A survey drone's upper fuselage has an opening 536 mm long that this hatch closes, and through which the crew reaches camera and autopilot. Measured aft from the front edge, the opening is 138 mm wide from 13 to 223 mm, 94 mm at 423 and 76 mm at 511; its ledge is about 4 mm wide or more along the sides and lies 15 to 24 mm below the crown, whose curve the hatch must continue. At the front it carries a latch of 28 x 14 x 8.5 mm, flush with the crown and 1 mm behind the edge. At the rear it carries a plywood tongue 24 mm wide and 32 mm long, centred at 529 mm, with its upper face 1 mm below the ledge, which hooks under the fuselage. Suction reaches about 15 N at 20 m/s. Every gram counts; 500 are needed a year.

The hatch has to be light, follow a curved crown and carry only a light suction, so I mould it in steam-expanded foam, in one piece with its latch pocket and tongue seat. The foam weighs 150 g a litre, so two hollows open from below and leave a 4 mm skin, with a rim about 7 mm wide to stand on the ledge. The side walls lean out 2° toward the outside. That gives the mould its draft and lets the hatch drop in without scraping, with a 0.4 mm seam to the fuselage all round. The keeper that takes the latch's bolt is 24 mm wide and stands level with the opening's front edge, where a plain front wall, leaning out, would touch it at the crown. So the hatch's front edge is set back about 0.5 mm over its middle 26 mm, which keeps the 0.4 mm seam there too.

The latch pocket is open at the front, for the bolt. At the rear a small pad stands down 1 mm to meet the tongue's upper face. Between the hollows I leave a solid bridge for a round finger recess, 22 mm wide and about 11 mm deep. With the front raised, a finger there pushes the hatch forward until the tongue is free.

In foam alone the hatch would be too limp. Only its ends are held, 535 mm apart, and its section has a second moment of about 25,000 mm⁴. With a modulus of 100 MPa, generous for such a foam, 15 N of suction would bow the middle up by 5 x 15 x 535³ / (384 x 100 x 25,000) = 12 mm. That is about the depth of the side walls, so the seam would gape in flight. So the rim has a slot from below along each side, from 20 to 420 mm aft, with a carbon strip of 8 x 1 x 400 mm glued in on edge. At 120,000 MPa the two strips add 2 x 8³ / 12 x 120,000 = 10.2 million N mm² to the foam's 2.5 million, which brings the bow down to 12 x 2.5 / 12.7 = 2.4 mm. The bare foam behind them adds 0.5 mm, which makes 2.9 mm. If the foam has only half that modulus, the same sums give 2.6 + 1.1 = 3.7 mm, still only about a third of the side walls' depth. The two strips weigh 10 g.

The strips stop at 420 mm because the satellite receiver lies under the hatch just behind, and carbon beside it would shade its antenna. A strip bends sideways with the rim but hardly on edge, so the slot's roof runs straight, and the slot deepens from 8 mm at the front to 10.5 mm at its rear end.

CAD program (FreeCAD, mm):

```python
"""Top hatch, in the aircraft's frame: x points forward and z up, and the opening's front edge lies at x = -77."""

import math
import FreeCAD as App
import Part
from FreeCAD import Vector

DRAFT = 1  # degrees, on moulded walls
SEAM = 0.4  # gap round hatches
PLY = 3
FUSELAGE = [
    (-999, 30, 76, 95, 113, 4, 4),
    (-968, 31, 71, 95, 114, 4, 4),
    (-900, 29, 73, 95, 116, 3.5, 4.5),
    (-835, 28, 74, 95, 117, 3.4, 4.5),
    (-760, 38, 61, 94, 124, 4, 3.8),
    (-650, 52, 38, 91, 134, 4.2, 3.7),
    (-520, 66, 14, 87, 144, 4.3, 3.7),
    (-400, 77, 2, 85, 151, 4.3, 3.7),
    (-300, 83, 1, 85, 155, 4.3, 3.7),
    (-150, 89, 1, 85, 157, 4.3, 3.7),
    (0, 91, 1, 85, 155, 4.3, 3.7),
    (80, 89, 1, 85, 152, 4.1, 3.5),
    (150, 82, 3, 85, 146, 3.5, 3),
    (210, 67, 14, 85, 137, 2.7, 2.6),
    (245, 50, 33, 85, 127, 2.2, 2.2),
    (266, 33, 52, 85, 118, 2, 2),
]
RIDGE = math.tan(math.radians(2.2))  # each shell falls away from the centre seam
TOP_HATCH = [(-77, 0), (-79, 56), (-90, 69), (-300, 69), (-500, 47), (-588, 38), (-606, 24), (-613, 0)]
TOP_LEDGE = [(-60, 136), (-60, 175), (-630, 175), (-630, 122), (-560, 122), (-330, 130)]
FINGER_X, FINGER_D = -431, 22
TONGUE = (32, 24)  # plywood
TONGUES = [(198, 104.3), (-606, 118), (-465, 21.5)]  # x of the middle and z of the underside
LATCH = (28, 14, 7.5)
LATCH_FLOOR = 1
TOP_LATCH = (-78, 156)  # x of the bolt's mouth, z of the face
HATCH_SKIN = 4
KEEPER_X, KEEPER_ROOM = -77, 26  # face of the latch's keeper, and the width over which the hatch is set back from it
STRIP_SLOT = 1.2  # for a carbon strip of 8 x 1 x 400 on edge, glued in
STRIP_LINE = [(-97, 65), (-285, 65), (-315, 63.3), (-497, 43.2)]  # half plan; it ends ahead of the satellite receiver
STRIP_ROOF = [(-60, 145.3), (-60, 115), (-630, 115), (-630, 132.5)]  # side view; straight on top, since the strip hardly bends on edge


def box(x0, x1, y0, y1):
    return [(x0, y0), (x1, y0), (x1, y1), (x0, y1)]


def centred(length, width, x=0, y=0):
    return box(x - length / 2, x + length / 2, y - width / 2, y + width / 2)


def both_sides(half):
    """A whole plan from its left half."""
    return half + [(x, -y) for x, y in half[::-1] if y]


def inset(points, d):
    """The polygon with each side moved inward by d."""
    pairs = list(zip(points, points[1:] + points[:1]))
    hand = math.copysign(1, sum(a[0] * b[1] - b[0] * a[1] for a, b in pairs))
    inward = [Vector(a[1] - b[1], b[0] - a[0], 0).normalize() * hand for a, b in pairs]
    moves = [(m + n) * (d / (1 + m.dot(n))) for m, n in zip(inward[-1:] + inward, inward)]
    return [(u + move.x, v + move.y) for (u, v), move in zip(points, moves)]


def rim(points, z, r=0):
    """A closed wire at height z, with corners of radius r."""
    corners = [Vector(u, v, z) for u, v in points]
    if not r:
        return Part.makePolygon(corners + corners[:1])
    arcs = []
    for before, corner, after in zip(corners[-1:] + corners, corners, corners[1:] + corners[:1]):
        a = (before - corner).normalize()
        b = (after - corner).normalize()
        angle = a.getAngle(b) / 2
        reach = r / math.tan(angle)
        middle = corner + (a + b).normalize() * (r / math.sin(angle) - r)
        arcs.append(Part.Arc(corner + a * reach, middle, corner + b * reach))
    edges = []
    for arc, following in zip(arcs, arcs[1:] + arcs[:1]):
        edges.append(arc.toShape())
        edges.append(Part.LineSegment(arc.EndPoint, following.StartPoint).toShape())
    return Part.Wire(edges)


def drafted(points, heights, widest, draft=DRAFT, r=0):
    """A prism through the given heights whose walls lean in from the height `widest`; a negative draft leans them out."""
    slope = math.tan(math.radians(draft))
    return Part.makeLoft([rim(inset(points, slope * abs(h - widest)), h, r) for h in heights], True, True)


def across(points, ys, widest=0, draft=DRAFT):
    """The same along y, from a side view."""
    return drafted(points, [-y for y in ys], -widest, draft).rotated(Vector(0, 0, 0), Vector(1, 0, 0), 90)


def running(steps):
    """The running totals of the steps, from 0."""
    totals = [0.0]
    for step in steps:
        totals.append(totals[-1] + step)
    return totals


def evenly(rows, count):
    """Rows at even steps, on curves that pass through the given ones and never overshoot them."""
    steps = [math.hypot(b[0] - a[0], 2 * max(abs(v - u) for u, v in zip(a[1:], b[1:]))) for a, b in zip(rows, rows[1:])]
    rates = [[(v - u) / h for u, v in zip(a, b)] for a, b, h in zip(rows, rows[1:], steps)]
    slopes = [rates[0], *([2 * p * q / (p + q) if p * q > 0 else 0 for p, q in zip(a, b)] for a, b in zip(rates, rates[1:])), rates[-1]]
    starts = running(steps)
    for i in range(count):
        s = i * starts[-1] / (count - 1)
        k = min(sum(start <= s for start in starts), len(steps)) - 1
        t, h = (s - starts[k]) / steps[k], steps[k]
        yield [(1 + 2 * t) * (1 - t) ** 2 * a + t * (1 - t) ** 2 * h * p + t * t * (3 - 2 * t) * b + t * t * (t - 1) * h * q for a, b, p, q in zip(rows[k], rows[k + 1], slopes[k], slopes[k + 1])]


def flank(x, half, low, mid, high, n_low, n_high, side):
    """One side of a fuselage section, from the belly's seam to the back's."""
    fine = []
    for k in range(-300, 301):
        power, reach = (n_low, low - mid) if k < 0 else (n_high, high - mid)
        out, up = (round(abs(f(k * math.pi / 600)), 12) ** (2 / power) for f in (math.cos, math.sin))
        fine.append(Vector(x, side * half * out, mid + (reach - math.copysign(RIDGE * half * out, reach)) * up))
    run = running([(b - a).Length for a, b in zip(fine, fine[1:])])
    points = [fine[0]]
    for k in range(1, 20):
        s = run[-1] * k / 20
        i = sum(length <= s for length in run) - 1
        points.append(fine[i] + (fine[i + 1] - fine[i]) * ((s - run[i]) / (run[i + 1] - run[i])))
    points.append(fine[-1])
    curve = Part.BSplineCurve()
    curve.interpolate(
        Points=points,
        Parameters=[float(k) for k in range(21)],
        InitialTangent=Vector(0, side, RIDGE).normalize(),
        FinalTangent=Vector(0, -side, RIDGE).normalize(),
    )
    return curve.toShape()


def fuselage():
    """The fuselage's skin."""
    wires = [Part.Wire([flank(*row, 1), flank(*row, -1)]) for row in evenly(FUSELAGE, 44)]
    return Part.makeLoft(wires, True, False, False, 8)


def opening(plan, side, gap=0):
    """A hatch's room: its plan, wider toward the outside, bounded by its side view."""
    inner, outer = 110, 170
    return drafted(inset(both_sides(plan), gap + 0.9), (inner, outer), inner, -2).common(across(side, (-110, 0, 110)))


def latch_pocket(at):
    pocket = drafted(box(-LATCH[0] - 0.1, 6, -LATCH[1] / 2 - 0.1, LATCH[1] / 2 + 0.1), (-LATCH[2] - LATCH_FLOOR, 8), -LATCH[2] - LATCH_FLOOR, -2)
    return pocket.translated(Vector(at[0], 0, at[1]))


def tongue_pad(index, start):
    """The flat on a hatch's inside to which its tongue is glued."""
    x, z = TONGUES[index]
    face = z + PLY
    return drafted(centred(18, TONGUE[1] + 2, x + start), (face, face + 6), face, -3)


def hatch_hollow(skin, plan, low):
    """Cores a hatch from below."""
    return drafted(both_sides(plan), (low, 160), low, 3, 8).common(skin.translated(Vector(0, 0, -HATCH_SKIN)))


def top_hatch_plug(skin):
    hollows = [hatch_hollow(skin, plan, 118) for plan in ([(-113, 62), (-300, 62), (-413, 50)], [(-449, 45), (-585, 31)])]
    return opening(TOP_HATCH, TOP_LEDGE, SEAM).fuse(tongue_pad(1, 5)).removeSplitter().cut(hollows)


def finger_hole():
    r = (FINGER_D + 1) / 2
    depth = 156 - 138
    return Part.makeCone(r, r - depth * math.tan(math.radians(5)), depth, Vector(FINGER_X, 0, 156), Vector(0, 0, -1))


def keeper_gap():
    """Sets the front edge back from the latch's keeper, with the wall's own lean."""
    return drafted(box(KEEPER_X - SEAM, -60, -KEEPER_ROOM / 2, KEEPER_ROOM / 2), (130, 157), 157, -2)


def strip_slot(side):
    """A slot from below in one side's rim, for its carbon strip."""
    plan = [(x, side * (y + STRIP_SLOT / 2)) for x, y in STRIP_LINE] + [(x, side * (y - STRIP_SLOT / 2)) for x, y in STRIP_LINE[::-1]]
    return drafted(plan, (116, 146), 146, -0.5).common(across(STRIP_ROOF, (-80, 80), draft=0))


skin = fuselage()
hatch = skin.common(top_hatch_plug(skin))
hatch = hatch.cut([latch_pocket(TOP_LATCH), finger_hole(), keeper_gap(), strip_slot(1), strip_slot(-1)])

result = hatch
Part.show(result)
```
